The front of a remote-controlled mower needs a removable hood over its air-cooled engine. Measure back and up from the lower front edge of the nose. The body sides stand 599 mm apart; their edge rises straight to 136 up, then follows a 1,300 mm radius to 260 up at 385 back. Separate end pieces edge the hood's sides and take its screws. A separate mesh with 3 mm slots, spot-welded under the roof, keeps twigs and fingers out of the vents. Two 88 mm headlamps sit 157 mm either side of centre, 66 up, each held from below by an M5 screw 13 mm behind the front. Plow arms and their lugs take up the space under the nose from 210 mm off centre outward. Expect branches, rain and careless handling. Volume is 800 a year.

The hood has to follow the body's edge, let the engine breathe and carry two lamps. One sheet of 1.5 mm DC01 does it: laser-cut flat, with the roof rolled to 1,300 mm and the nose and chin folded. The large radius needs no press tool at 800 a year.

It is 598 mm wide, which leaves 0.5 mm a side between the coated body sides. The lamp openings are 90 mm, 1 mm clear all round. A chin folded back 22 mm carries the lamp screws and stiffens the lower edge. It stops 195 mm from the centre, 15 mm short of the plow's lugs.

Nine vents in the roof open about 275 cm² in plan, of which the mesh leaves about half free. They are separate openings with strips of sheet left between them, so the roof stays in one piece against branches. Their corners have 4 mm radii.

The model, in build123d:

```python
"""Hood. x runs to the machine's left from its centre, y to its rear, z up; the lower front edge of the nose lies at y = -441, z = 302."""

import math
from build123d import *

SIDES = (1, -1)  # left, right
CLEAR = {3: 3.4, 4: 4.5, 5: 5.5, 6: 6.6, 8: 9, 10: 11}  # clearance holes by thread
BODY_X, SIDE_T, PANEL_T = 302, 2.5, 1.5
INSIDE_X = BODY_X - SIDE_T
HOOD_X = INSIDE_X - 0.5
NOSE_Y = -441
NOSE_LOW = 302
NOSE_HIGH = 438
TOP_Z = 562
HOOD_APEX, HOOD_R, HOOD_END, CHIN, CHIN_X = (-257, 528), 1300, -56, 22, 195
SIDE_VENTS = [[(117, -216), (224, -160), (224, -115), (117, -184)], [(117, -286), (204, -248), (204, -212), (117, -256)],
              [(117, -358), (184, -311), (184, -291), (117, -322)]]  # (x, y)
MIDDLE_VENTS = [(63, -223, -193), (57, -293, -265), (50, -361, -333)]  # half width, front, rear
LAMP_X, LAMP_Z, LAMP_D, LAMP_FOOT = 157, 368, 88, 13


def polar(centre, radius, angle):
    return centre[0] + radius * math.cos(math.radians(angle)), centre[1] + radius * math.sin(math.radians(angle))


def heading(a, b):
    return math.degrees(math.atan2(b[1] - a[1], b[0] - a[0]))


def beside(points, gap, closed=False):
    """The polyline that runs at that distance to the left of the points."""
    out = []
    for i, p in enumerate(points):
        before = heading(points[i - 1], p) if i or closed else heading(p, points[1])
        after = heading(p, points[(i + 1) % len(points)]) if i < len(points) - 1 or closed else before
        half = ((after - before + 180) % 360 - 180) / 2
        out.append(polar(p, gap / math.cos(math.radians(half)), before + half + 90))
    return out


def outline(corners):
    """A sketch through (u, v) corners; a third number is the corner's radius."""
    area = sum(a[0] * b[1] - a[1] * b[0] for a, b in zip(corners, corners[1:] + corners[:1]))
    with BuildSketch() as sketch:
        Polygon(*[c[:2] for c in (corners if area > 0 else corners[::-1])], align=None)
        for u, v, *radius in corners:
            if radius and radius[0]:
                fillet(sketch.vertices().sort_by_distance((u, v, 0))[0], radius[0])
    return sketch.sketch


def folded(points, t, r=None):
    """The section of a folded sheet, t thick to the left of the points. Bends have the inside radius r, or a point's third number."""
    near, far = [points[0][:2]], beside(points, t)
    for i, (a, p, b) in enumerate(zip(points, points[1:], points[2:]), 1):
        inside, left = p[2] if len(p) > 2 else r or t, (heading(p, b) - heading(a, p)) % 360 < 180
        near.append((*p[:2], inside + t * left))
        far[i] = (*far[i], inside + t * (not left))
    return outline(near + [points[-1][:2]] + far[::-1])


def facing(point, way, x_dir=(1, 0, 0)):
    return Plane(point, x_dir=x_dir, z_dir=way).location


def on_face(point, angle, x=0.0):
    """The plane through a (y, z) point whose normal stands at that angle from +y."""
    return Plane((x, *point), x_dir=(1, 0, 0), z_dir=(0, *polar((0, 0), 1, angle)))


HOOD_LINE = [(HOOD_END, TOP_Z), (*HOOD_APEX, HOOD_R - PANEL_T), (NOSE_Y, NOSE_HIGH), (NOSE_Y, NOSE_LOW)]
HOOD_CENTRE = beside(HOOD_LINE[:3], HOOD_R)[1]


def hood_angle(y):
    return math.degrees(math.acos((y - HOOD_CENTRE[0]) / HOOD_R))


def vents():
    """Each vent as the plane that touches the hood at its middle, and its corners in that plane."""
    plans = [[(s * x, y) for x, y in vent[::s]] for vent in SIDE_VENTS for s in SIDES]
    plans += [[(-x, a), (x, a), (x, b), (-x, b)] for x, a, b in MIDDLE_VENTS]
    for plan in plans:
        angle = hood_angle(sum(y for _, y in plan) / 4)
        yield on_face(polar(HOOD_CENTRE, HOOD_R, angle), angle), [(x, HOOD_R * math.sin(math.radians(angle - hood_angle(y)))) for x, y in plan]


with BuildPart() as hood:
    with BuildSketch(Plane.YZ):
        add(folded([*HOOD_LINE, (NOSE_Y + CHIN, NOSE_LOW)], PANEL_T))
    extrude(amount=HOOD_X, both=True)
    with BuildSketch(Plane.XZ.offset(-NOSE_Y)):
        with Locations(*[(s * (CHIN_X + 60), NOSE_LOW - 6) for s in SIDES]):
            Rectangle(120, 20)  # the chin ends short of the plow arms
    extrude(amount=-CHIN, mode=Mode.SUBTRACT)
    with Locations(*[facing((s * LAMP_X, NOSE_Y, LAMP_Z), (0, -1, 0)) for s in SIDES]):
        Cylinder(LAMP_D / 2 + 1, 4 * PANEL_T, mode=Mode.SUBTRACT)
    with Locations(*[(s * LAMP_X, NOSE_Y + LAMP_FOOT, NOSE_LOW) for s in SIDES]):
        Cylinder(CLEAR[5] / 2, 4 * PANEL_T, mode=Mode.SUBTRACT)
    for plane, corners in vents():
        with BuildSketch(plane):
            add(outline([(*c, 4) for c in corners]))
    extrude(amount=-6, mode=Mode.SUBTRACT)

result = hood.part
```
